Top cover of a 73 g toy quadcopter; it also closes the four propeller guards and takes crashes. 200,000 a year. Datum: aircraft centre on the floor, z up, mm.

- Rotor axes: x, y = ±42.6; propellers 68 across.
- Lower frame: guard walls of inner radius 36.2, topped at z 27.6. Their wire slots, 4.1 wide, face the centre and must be closed down to z 23.7.
- Screws 1.4 x 5 from below, 4 mm of each above the clamping face at z 23.8: on each guard at radius 39.3, 60° either side of the outward diagonal; also 37.5 from the centre on ±x and ±y.
- Trim rings: 2.4 wide on radius 39.6, underside z 29.6, three 1.2 pegs, the first outward; split towards the centre.
- Button: 10 across at (0, -9), its 12 mm flange topped at z 36.1.
- Rubber lamp sleeves: 4.5 across, z 25.3, leaving at 57 on ±x and ±y; cradled by the lower frame, whose sills fill the ports below them.
- Aerial: up to z 34.5.

At this volume, and with crashes to survive, the cover is one ABS moulding. Walls are 0.8 mm, and down to 0.7 mm in the rings, to save mass.

Outside the body each guard is a channel open downward: a skirt to z 21.5, a roof, and an inner lip that meets the frame's wall at z 27.6.  A tongue 3.8 mm wide drops into each wire slot, closes its upper part and locates the shells.

The lamp ports are notches open at the bottom, so the tool needs no slides and the sleeves are laid in before closing. Twelve bosses, 3.1 mm across, take the screws; those on the guards are tied to skirt and lip by ribs.

The trim rings lie in grooves 0.4 mm deep, each with a round key at the split so that they fit one way. The canopy's underside is at z 36.5, which clears the aerial by 2 mm and leaves the button's flange 0.4 mm of float.

The model, in build123d:

```python
"""Upper shell."""

from functools import cache
from math import cos, radians, sqrt, tan
from build123d import *

WALL = 0.8  # of the two shells
RING_WALL = 0.7  # of the rings, which lie near the gates
DRAFT = 1.0  # degrees, on walls
RIB_DRAFT = 0.6  # degrees, on ribs, bosses and bores
RING_DRAFT = 0.8  # degrees, on the lower frame's guard walls, which the lip meets
PLAY = 0.15  # between loose mouldings
STRETCH = 0.2  # on the diameter: the two shells' squeeze on the rubber lamp sleeves, called boots below
SPAN = 170
RING_R = 42.4
BORE_R = 36.2
ARM = SPAN / 2 - RING_R  # x and y of a rotor axis
DIAGONAL = ARM * sqrt(2)
RING_FOOT, RING_SEAM, RING_TOP = 21.5, 27.6, 30
RING_ROUND_IN, RING_ROUND_OUT = 1.9, 1.3
GUARD_R, GUARD_W, GUARD_T, GUARD_SINK = 39.6, 2.4, 0.8, 0.4
GUARD_FLOOR = RING_TOP - GUARD_SINK
RING_ROOF = GUARD_FLOOR - RING_WALL
GUARD_PEG_D = 1.2
GUARD_PEGS = 3
KEY_D = 2.1
DECK = 29
DECK_UNDER = DECK - WALL
WEB_END = 57
PORT_D, PORT_Z = 4.5, 25.3
CANOPY_TOP, CANOPY_R, CANOPY_TIP_R, CANOPY_LEAN, CANOPY_ROUND = 37.3, 44.8, 1.5, 21, 1.0
CANOPY_UNDER = CANOPY_TOP - WALL
TOE_AT, TOE_R, TOE_H = 29, 2.5, 1.5
TOE_CORE_D = 1.6
BUTTON_Y = -9
BUTTON_D = 10
SPOKES = (60, 180, 300)  # degrees from the outward diagonal, where the lower frame's spokes meet its guard walls
SLOT_W = 4.1
SLOT_TOP = 23.7
SCREW_PILOT = 1.1
BOSS_D, PILOT_DEPTH = 3.1, 4.6
LUG_AT = 39.3
LUG_TOP = 23.8
WEB_SCREW_AT = 37.5
LED_L = 5.2
BOOT_SHADE = 2.5
BOOT_PROUD = 0.2
BOOT_L = LED_L + BOOT_SHADE
EMITTER_AT = WEB_END + BOOT_PROUD - BOOT_L
UP = (Align.CENTER, Align.CENTER, Align.MIN)


def lean(height, angle=DRAFT):
    return height * tan(radians(angle))


def profile(points, plane=Plane.XZ):
    """A closed outline through (u, v) or (u, v, corner radius)."""
    with BuildSketch(plane) as sketch:
        with BuildLine():
            Polyline(*[p[:2] for p in points], close=True)
        make_face()
        for u, v, radius in (p for p in points if len(p) == 3):
            fillet(sketch.vertices().sort_by_distance((u, v, 0))[0], radius)
    return sketch.sketch


def pin(d, root, tip, mode=Mode.ADD, draft=RIB_DRAFT):
    """A drafted boss, or the hole that a drafted pin leaves, at the current places; d is its size at the tip."""
    with Locations(Location((0, 0, root), (0 if tip > root else 180, 0, 0))):
        Cone(d / 2 + lean(abs(tip - root), draft), d / 2, abs(tip - root), align=UP, mode=mode)


def bore(d, z0, z1, mode=Mode.SUBTRACT):
    """A plain cylinder from z0 up to z1 at the current places."""
    with Locations((0, 0, z0)):
        Cylinder(d / 2, z1 - z0, align=UP, mode=mode)


def block(width, length, root, tip, mode=Mode.ADD, draft=RIB_DRAFT):
    """A drafted rib or pocket at the current places; width and length are its sizes at the tip. Two drafts hold for x and y."""
    high = abs(tip - root)
    dx, dy = (lean(high, angle) for angle in (draft if isinstance(draft, tuple) else (draft, draft)))
    with Locations(Location((0, 0, root), (90 if tip > root else -90, 0, 0))):
        Wedge(width + 2 * dx, high, length + 2 * dy, dx, dy, width + dx, length + dy, align=(Align.CENTER, Align.MIN, Align.CENTER), mode=mode)


def pilot(opening, floor):
    """The cored hole for a tapping screw, at the current places."""
    pin(SCREW_PILOT - 0.06, opening, floor, Mode.SUBTRACT, draft=0.7)


def corners():
    """The four rotor axes, each with its x pointing outward."""
    return PolarLocations(DIAGONAL, 4, start_angle=45)


def sides(radius=0):
    """The four webs, each with its x pointing outward."""
    return PolarLocations(radius, 4)


def diamond(radius, tip, z):
    """The canopy's outline: four hollow arcs about the rotor axes, and four round tips."""
    at = ARM - sqrt((radius + tip) ** 2 - ARM**2)
    touch = Vector(at, 0) + (Vector(ARM, ARM) - Vector(at, 0)).normalized() * tip
    waist = ARM - radius / sqrt(2)
    quarter = [(touch.X, -touch.Y), (at + tip, 0), (touch.X, touch.Y), (waist, waist), (touch.Y, touch.X)]
    with BuildSketch(Plane.XY.offset(z)) as sketch:
        with BuildLine():
            for k in range(4):
                points = [Vector(p).rotate(Axis.Z, 90 * k) for p in quarter]
                ThreePointArc(*points[:3])
                ThreePointArc(*points[2:])
        make_face()
    return sketch.sketch


def arch(width, top, radius, x):
    """The port notch's section at x: its sides lean inward, and its upper corners are rounded."""
    half, side = width / 2, lean(top - RING_FOOT)
    return profile([(-half, RING_FOOT), (half, RING_FOOT), (half - side, top, radius), (side - half, top, radius)], Plane.YZ.offset(x))


def canopy(inset):
    """The canopy's body; with an inset, the room inside it."""
    top, side = CANOPY_TOP - inset, inset / cos(radians(CANOPY_LEAN))
    foot = DECK_UNDER - inset if inset else RING_ROOF
    grow = lean(CANOPY_TOP - foot, CANOPY_LEAN) - side
    with BuildPart() as part:
        extrude(diamond(CANOPY_R - grow, CANOPY_TIP_R + grow, foot), top - foot, dir=(0, 0, 1), taper=CANOPY_LEAN)
        fillet(part.edges().group_by(Axis.Z)[-1], CANOPY_ROUND - inset * 2 / 3)
    return part.part


@cache
def ring_top():
    """One ring of the upper shell: a channel, open downward, with the groove for the guard ring."""
    lip, skirt = BORE_R + lean(RING_SEAM - RING_FOOT, RING_DRAFT), RING_R - RING_WALL
    groove = GUARD_W / 2 + 0.12
    with BuildPart() as part:
        revolve(profile([
            (lip, RING_SEAM), (lip + lean(RING_TOP - RING_SEAM), RING_TOP, RING_ROUND_IN),
            (GUARD_R - groove, RING_TOP), (GUARD_R - groove + 0.02, GUARD_FLOOR), (GUARD_R + groove - 0.02, GUARD_FLOOR), (GUARD_R + groove, RING_TOP),
            (RING_R - lean(RING_TOP - RING_FOOT), RING_TOP, RING_ROUND_OUT), (RING_R, RING_FOOT), (skirt, RING_FOOT),
            (skirt - lean(RING_ROOF - RING_FOOT), RING_ROOF), (lip + WALL + 0.3, RING_ROOF), (lip + WALL, RING_SEAM)]), Axis.Z)
        # screw bosses over the outer spokes, tied to skirt and lip
        for angle in SPOKES[::2]:
            with PolarLocations(LUG_AT, 1, start_angle=angle):
                pin(BOSS_D, RING_ROOF + 0.3, LUG_TOP)
                with Locations((BOSS_D / 2 + 0.3, 0)):
                    block(1.4, 1.2, RING_ROOF + 0.3, LUG_TOP)
                with Locations((-BOSS_D / 2 - 0.2, 0)):
                    block(1.4, 1.2, RING_ROOF + 0.3, RING_SEAM + PLAY)
                pilot(LUG_TOP, LUG_TOP + PILOT_DEPTH)
        # the tongue that closes the wire slot and locates the shells
        with Locations((-lip - WALL / 2, 0)):
            block(WALL - 0.08, SLOT_W - 2 * PLAY, RING_SEAM, SLOT_TOP, draft=0.5)
        # the key that clocks the guard ring
        with Locations((-GUARD_R, 0)):
            pin(KEY_D, GUARD_FLOOR, GUARD_FLOOR + GUARD_T, draft=3)
            fillet(part.edges().group_by(Axis.Z)[-1], 0.3)
            block(GUARD_W + 0.4, KEY_D - 0.6, GUARD_FLOOR, RING_TOP - 0.1, draft=DRAFT)
        with PolarLocations(GUARD_R, GUARD_PEGS):
            bore(GUARD_PEG_D + PLAY, RING_ROOF, GUARD_FLOOR)
    return part.part


def port_notch():
    """The notch for an emitter's boot, open downward, through the end of the +x web."""
    top = PORT_Z + PORT_D / 2
    with BuildPart() as part:
        extrude(arch(PORT_D + 2 * lean(PORT_Z - RING_FOOT), top, PORT_D / 2 - 0.1, WEB_END - 2 * WALL), 4 * WALL, dir=(1, 0, 0))
    return part.part


@cache
def make_upper_shell():
    inner_end = WEB_END - WALL
    with BuildPart() as part:
        # deck and webs between the rings
        block(2 * WEB_END, 2 * WEB_END, RING_FOOT, DECK, draft=DRAFT)
        with corners():
            bore(2 * RING_R - WALL, RING_FOOT, DECK)
            add(ring_top())
        # canopy, with a toe under each tip
        add(canopy(0))
        ball = (TOE_R**2 + TOE_H**2) / (2 * TOE_H)
        with sides(TOE_AT):
            with Locations((0, 0, DECK + TOE_H - ball)):
                Sphere(ball, arc_size1=10, align=None, rotation=(0, 0, 180))
        # hollow under deck and canopy
        with BuildPart(mode=Mode.SUBTRACT):
            block(2 * inner_end, 2 * inner_end, RING_FOOT, DECK_UNDER, draft=DRAFT)
            with corners():
                bore(2 * GUARD_R + 2, RING_FOOT, DECK)
        add(canopy(WALL), mode=Mode.SUBTRACT)
        with sides(TOE_AT):
            pin(TOE_CORE_D, DECK_UNDER, DECK + TOE_H - WALL - 0.1, Mode.SUBTRACT, draft=30)
        with Locations((0, BUTTON_Y)):
            pin(BUTTON_D + 2 * PLAY, CANOPY_UNDER, CANOPY_TOP, Mode.SUBTRACT, draft=DRAFT)
        # screw bosses in the webs, and ribs that hold the emitters' boots down
        with sides(WEB_SCREW_AT):
            pin(BOSS_D, RING_ROOF + 0.05, LUG_TOP)
            pilot(LUG_TOP, LUG_TOP + PILOT_DEPTH)
        with sides(EMITTER_AT + 2):
            block(WALL, 2.4, DECK_UNDER + 0.2, PORT_Z + (PORT_D - STRETCH) / 2)
        # infrared ports
        with sides():
            add(port_notch(), mode=Mode.SUBTRACT)
    return part.part


result = make_upper_shell()
```
